Up to 14 A at 13.56 MHz must pass from a copper strap in air to a live pillar inside a plasma asher's vacuum chamber, and this rod carries it through the wall. Taking the outer face of the feedthrough's ceramic as datum, the rod closes an O-ring in a groove of 9 to 14.4 mm diameter there, runs inward through 6.2 mm bores, and meets the pillar's end at 27.8 mm, where an M6 thread is 12 mm deep. The pillar is tightened from inside with 1.4 N m and disc springs then keep 1.2 kN of tension in the rod; at the outer end a 0.5 mm strap with a 6.6 mm hole, a 1.6 mm washer, a spring washer and an M6 nut take up 8.9 mm, and 150 rods are made a year.

Copper suits the current, which at this frequency runs only in the outer 0.02 mm. Over 54 mm of 6 mm rod that is about 2.7 milliohm, and 14² x 0.0027 = 0.5 W. Silver plating, 5 µm thick, keeps the contact faces good.

The rod is turned from hexagon bar, whose flats stay as a collar 19 mm across and 4 mm thick. The collar covers the 14.4 mm groove with 2.3 mm to spare at the flats. It also takes a spanner, which holds the rod while the pillar is tightened.

The inner end is M6 and reaches 10 mm into the pillar, 2 mm short of the thread's end. The clamping tension is 1200 / 20.1 = 60 MPa on the thread's stress area, which drawn copper bears.

The outer end is 12 mm long for the 8.9 mm stack. Strap and first washer cover its 2 mm neck, so the nut runs on full thread.

The model, in build123d:

```python
"""Feedthrough rod. z = 0 is the collar's outer face, where the strap lies; the ceramic's outer face is at z = 4, and +z runs into the chamber."""

from build123d import *

PITCH = {3: 0.5, 3.5: 0.794, 4: 0.7, 5: 0.8, 6: 1}  # by thread diameter; 3.5 is 6-32 UNC
LARGE_WASHER = {4: (4.3, 12, 1), 6: (6.4, 18, 1.6)}
WALL = 5
SPOT_DEPTH = 0.3
SEAT_WALL = WALL - SPOT_DEPTH
INSULATOR_T = 10
FEED_COLLAR = 4
FEED_FLATS = 19
FEED_TAIL = 12
DISC_SPRING, DISC_CONE = (6.2, 12.5, 0.7), 0.1  # DIN 2093 A 12.5: two nested and pressed by 0.2 keep 1.2 kN on the feedthrough, hot or cold
DISC_SEAT = INSULATOR_T + LARGE_WASHER[6][2]
PILLAR_SEAT = DISC_SEAT + 2 * DISC_SPRING[2] + DISC_CONE
PX = (1, 0, 0)
PY = (0, 1, 0)
PZ = (0, 0, 1)
ORIGIN = [(0, 0)]
FEED_ROD_L = FEED_COLLAR + INSULATOR_T + SEAT_WALL + PILLAR_SEAT + 10


def hexagon(flats, spots=ORIGIN):
    with BuildSketch(mode=Mode.PRIVATE) as sketch:
        with Locations(*spots):
            RegularPolygon(flats / 2, 6, major_radius=False)
    return sketch.sketch


def outline(*corners):
    """A polygon; a third number rounds that corner."""
    points = [c[:2] for c in corners]
    if sum(a[0] * b[1] - a[1] * b[0] for a, b in zip(points, points[1:] + points[:1])) < 0:
        points.reverse()
    with BuildSketch(mode=Mode.PRIVATE) as sketch:
        Polygon(*points, align=None)
        for u, v, radius in (c for c in corners if len(c) == 3):
            fillet(sketch.vertices().sort_by_distance((u, v, 0))[0], radius)
    return sketch.sketch


def prism(axis, a, b, sketch, mode=Mode.ADD):
    """Extrudes a sketch from a to b along an axis. It is drawn in y, z for X, in x, z for Y and in x, y for Z."""
    plane, way = {"X": (Plane.YZ.offset(min(a, b)), PX), "Y": (Plane.XZ.offset(-min(a, b)), PY), "Z": (Plane.XY.offset(min(a, b)), PZ)}[axis]
    extrude(plane * sketch, abs(b - a), dir=way, mode=mode)


def turn(*profile, mode=Mode.ADD):
    """Revolves a profile of (diameter, z) about Z; a third number rounds that corner."""
    revolve(Plane.XZ * outline(*[(d / 2, *rest) for d, *rest in profile]), Axis.Z, mode=mode)


def stud_end(d, length):
    """Profile of a threaded end below z = 0, from the tip to the relief under the shoulder."""
    root, pitch = round(d - 1.4 * PITCH[d], 1), PITCH[d]
    return [(0, -length), (root, -length), (d, (d - root) / 2 - length), (d, -2 * pitch), (root, -2 * pitch), (root, 0)]


with BuildPart() as rod:
    turn(*stud_end(6, FEED_TAIL), (6, 0), (6, FEED_ROD_L - 0.7), (4.6, FEED_ROD_L), (0, FEED_ROD_L))
    prism("Z", 0, FEED_COLLAR, hexagon(FEED_FLATS))

result = rod.part
```
